A quadrupole filter's rods get up to 881 V, with RF at 2.76 MHz and 0.5 A at most, through two leads in each probe, or 600 a year. The lead starts in a coupling with a 2.1 mm bore, 11.9 mm off the probe's axis, where a set screw grips it 3.5 mm below the mouth; from 114 to 119 mm above the mouth it passes an earthed plate through a 5.5 mm hole, and at 126 mm a radial M1.6 screw, with a 0.25 mm washer and a 1.6 mm high head, clamps it on a seat 11.5 mm from the axis, inside an earthed tube of 30 mm bore. Live parts should keep 1 mm from the plate, and the lead is baked at 200 °C in vacuum between steel supports.

Coupling and clamp screw are in line, so the lead is a straight 2 mm wire, 134 mm long, cut and then flattened at the top. At 0.5 A steel's resistance matters little against 881 V, and 304L grows with the steel supports in a bake.

The flat is 0.8 x 3.9 mm, nearly the wire's own cross-section, with a 1.8 mm hole for the screw. Left round, the wire would put the top of the screw head at 11.5 + 2 + 0.25 + 1.6 = 15.35 mm from the axis, beyond the tube's bore at 15 mm. Flattened, it puts it at 14.15 mm.

The full width begins 1 mm above the earthed plate. Inside the 5.5 mm hole a 3.9 mm flat would leave only 0.8 mm a side; the round wire leaves 1.75 mm, and the start of the blend still more than 1 mm.

CAD program (FreeCAD, mm):

```python
"""RF lead."""

import FreeCAD as App
import Part
from FreeCAD import Vector

M1_6_CLEAR = 1.8
CF63_T = 17.5
KNIFE_FLOOR = 1.2
CAN_H = 57
RING_H = 14
EYE_END = 2.5
EXIT_T = 6
EXIT_RECESS = 1
POST_L = 137
ROD_SCREW_Z = RING_H / 2
PIN_D = 2
LEAD_FOOT = 17.5
EYE_T, EYE_W, EYE_L, EYE_BLEND = 0.8, 3.9, 8.5, 2.4
Z_SEAL = CAN_H + CF63_T
Z_FLOOR = Z_SEAL - KNIFE_FLOOR
Z_LEADS = Z_FLOOR + LEAD_FOOT
Z_EXIT = Z_FLOOR + POST_L
Z_FILTER = Z_EXIT + EXIT_T - EXIT_RECESS
RF_LEAD_L = Z_FILTER + ROD_SCREW_Z + EYE_END - Z_LEADS


def eyed_lead(length):
    """A wire whose top is flattened and pierced for a screw.
    z = 0 is its foot, 5.5 mm below the coupling's mouth; x points away from the probe's axis, 11.9 mm off."""
    z_flat = length - EYE_L
    z_blend = z_flat - EYE_BLEND
    x, y = EYE_T / 2, EYE_W / 2

    wire = Part.makeCylinder(PIN_D / 2, z_blend)
    round_end = Part.Wire(Part.makeCircle(PIN_D / 2, Vector(0, 0, z_blend)))
    flat_end = Part.makePolygon([
        Vector(-x, -y, z_flat),
        Vector(x, -y, z_flat),
        Vector(x, y, z_flat),
        Vector(-x, y, z_flat),
        Vector(-x, -y, z_flat),
    ])
    blend = Part.makeLoft([round_end, flat_end], True)
    flat = Part.makeBox(EYE_T, EYE_W, EYE_L, Vector(-x, -y, z_flat))
    hole = Part.makeCylinder(
        M1_6_CLEAR / 2, 2 * EYE_T, Vector(-EYE_T, 0, length - EYE_END), Vector(1, 0, 0)
    )
    return wire.multiFuse([blend, flat.cut(hole)])


result = eyed_lead(RF_LEAD_L)
Part.show(result)
```
